Two of these hang under the plywood deck of a toy car and carry its rear axle, so we need 60,000 a year. The deck is 2.5 mm thick. Each bracket stands upright, lengthwise to the car, in a slot of 10 × 2.5 mm, and must not rise above the deck's top. A child pushes it in by hand, and it stays there without glue.

Measured from the deck's underside, the axle's centre is 5 mm down, under the middle of the slot, and the floor is 17.5 mm down. The axle is a 2 mm steel wire that turns freely in the bracket. Sleeves on the axle run against the bracket's outer face.

Worst load: 33 N upward at the axle, and 18 N sideways when someone shoves the car.

The slot sets the thickness, so the bracket is cut from 2.5 mm plywood, on the laser that suits such a flat shape. The tab is 10.2 mm long for a 10 mm slot. Its ends crush as it goes in and grip, and 0.3 mm chamfers start it. It is 2.5 mm high, flush with the deck's top.

Below the tab the plate widens to 16 mm, so shoulders bear on the deck and take the upward load. A sideways 18 N at 5 mm gives 90 N mm. If the tab's root alone takes it, that is 90 / (10.2 × 2.5²/6) = 8.5 MPa, well within plywood.

The axle hole is 2.4 mm, which leaves the wire 0.4 mm of play in wood that swells. Its bearing pressure is 33 / (2 × 2.5) = 6.6 MPa. The plate hangs 14 mm and clears the floor by 3.5, with its lower corners rounded to 4 mm.

The part in OpenSCAD (millimetres):

```openscad
// Axle bracket, drawn lying flat: y = 0 is the deck's underside and +y points up, x runs lengthwise to the car.

$fn = 96;

LEAD_IN = 0.3;
WIRE = 2;
WOOD_BORE = WIRE + 0.4;
PLY = 2.5;
DECK_Z = 17.5;  // underside
SLOT_L = 10;
TAB_L = SLOT_L + 0.2;  // a push fit, which crushes the tab's ends
BRACKET_W = 16;
BRACKET_H = 14;
BRACKET_R = 4;
REAR_D = 25;
REAR_Z = REAR_D / 2;

eps = 0.01;

module plate() {
    hull() {
        for (x = [-1, 1])
            translate([x * (BRACKET_W / 2 - BRACKET_R), BRACKET_R - BRACKET_H])
                circle(r = BRACKET_R);
        translate([-BRACKET_W / 2, -BRACKET_R])
            square([BRACKET_W, BRACKET_R]);
    }
}

module tab() {
    polygon([
        [-TAB_L / 2, -eps],
        [TAB_L / 2, -eps],
        [TAB_L / 2, PLY - LEAD_IN],
        [TAB_L / 2 - LEAD_IN, PLY],
        [-TAB_L / 2 + LEAD_IN, PLY],
        [-TAB_L / 2, PLY - LEAD_IN]
    ]);
}

module bracket() {
    linear_extrude(height = PLY)
        difference() {
            union() {
                plate();
                tab();
            }
            translate([0, REAR_Z - DECK_Z])
                circle(d = WOOD_BORE);
        }
}

bracket();
```
